A vacuum oven's hot chamber is screwed to its painted front sheet through a steel flange, and between the two, above and below the door opening, a piece is needed that takes the screws' clamping force but passes little heat. Measured from the middle of the opening, the flange is 740 mm wide, 1,040 high and 6 thick, the sheet's opening ends 471 up and down, and each row has five M6 × 16 screws at 0, ±175 and ±350 across and 501 up or down; each screw passes a 0.5 mm spring washer and the 1.5 mm sheet, and must still fill the flange's thread. The flange reaches 250 °C, when its outer screws move out by about 1.4 mm, the sheet should stay below 60 °C, and 300 pieces are needed a year.

The piece has to stay hard under the screws at 250 °C and still conduct badly. Mica sheet does both: it conducts about 0.3 W/mK, stainless steel about 16, so a steel spacer of the same size would pass some fifty times the heat.

The screws set the thickness: 16 − 0.5 − 1.5 − 6 = 8 mm. A thicker pad would take thread out of the flange.

Heat flow grows with the area, so I use a pad 20 mm square at each screw, and neither a strip along the row nor a closed frame. At 740 × 30 mm a strip would pass 0.3 × 0.74 × 0.03 / 0.008 = 0.83 W per kelvin; a row's five pads, each 346 mm² without its hole, pass 5 × 0.3 × 0.000346 / 0.008 = 0.065. They lie 20 mm outside the opening and 9 mm inside the flange's edge.

A strip would miss the 60 °C limit by some 80 °C. With the sheet at 60 °C it would pass 0.83 × 190 = 158 W, and the row's five stainless screws pass 5 × 16 × 0.00002 / 0.01 × 190 = 30 W more. The sheet above or below the opening, 948 × 128 mm, sheds heat only from its back into air at 20 °C, as the shut door covers its front, and not from the 740 × 49 mm that face the hot flange. That is at best (0.121 − 0.036) × 10 × 40 = 34 W, so it would settle near 140 °C. Besides the pads, the sheet's back needs a lining of bright aluminium foil between them, 50 mm high from the edge of the opening, which I ask of the sheet's designer. The pads then pass 12 W, the screws 30 and the open gap about 35, 77 W in all. That is still 43 W more than the sheet sheds at 60 °C, and it settles near 94 °C, so a fan must also blow room air over its back and carry off at least those 43 W, above the opening and again below it. I ask the cabinet's designer for it. Neither foil nor fan is drawn yet, and until the fan is proved the limit stays missed. The 10 W/m²K that it sheds is an estimate, so the first oven's sheet must be measured hot, with the door shut.

Five pads make up the piece for one row, so the 300 pieces are 1,500 pads a year. They are glued to the flange with silicone adhesive, which holds them until the screws clamp them, and each must be centred on a thread; its 8 mm hole leaves 1 mm round the screw for that. The pads move with the flange and slide on the sheet: the outer screws move out by 350 × 0.000017 × 230 = 1.4 mm and the sheet round them, at 60 °C, by some 0.2, so I ask the sheet's designer for 1.2 mm of room outward in its outer holes. The outline is flat and is sawn or routed from 8 mm board, and the holes are drilled, which needs no special tool; a laser would char mica this thick and split its layers.

The part in OpenSCAD (millimetres):

```openscad
// Heat break: one of the five alike pads on a screw row. The origin is the middle of the pad, on its screw's axis,
// 501 above or below the middle of the opening; x runs across, and z from the front sheet to the flange.

$fn = 96;

BREAK_T = 8;
PAD_W = 20;  // small, as heat flow grows with the area
MICA_CORNER = 2;

eps = 0.01;


module holes(d, starts, depth) {
    for (p = starts)
        translate([p[0], p[1], -eps])
            cylinder(d = d, h = depth + 2 * eps);
}

module plate(w, h, t, radius = 2) {
    linear_extrude(t)
        offset(r = radius)
            square([w - 2 * radius, h - 2 * radius], center = true);
}


difference() {
    plate(PAD_W, PAD_W, BREAK_T, MICA_CORNER);
    holes(8, [[0, 0]], BREAK_T);
}
```
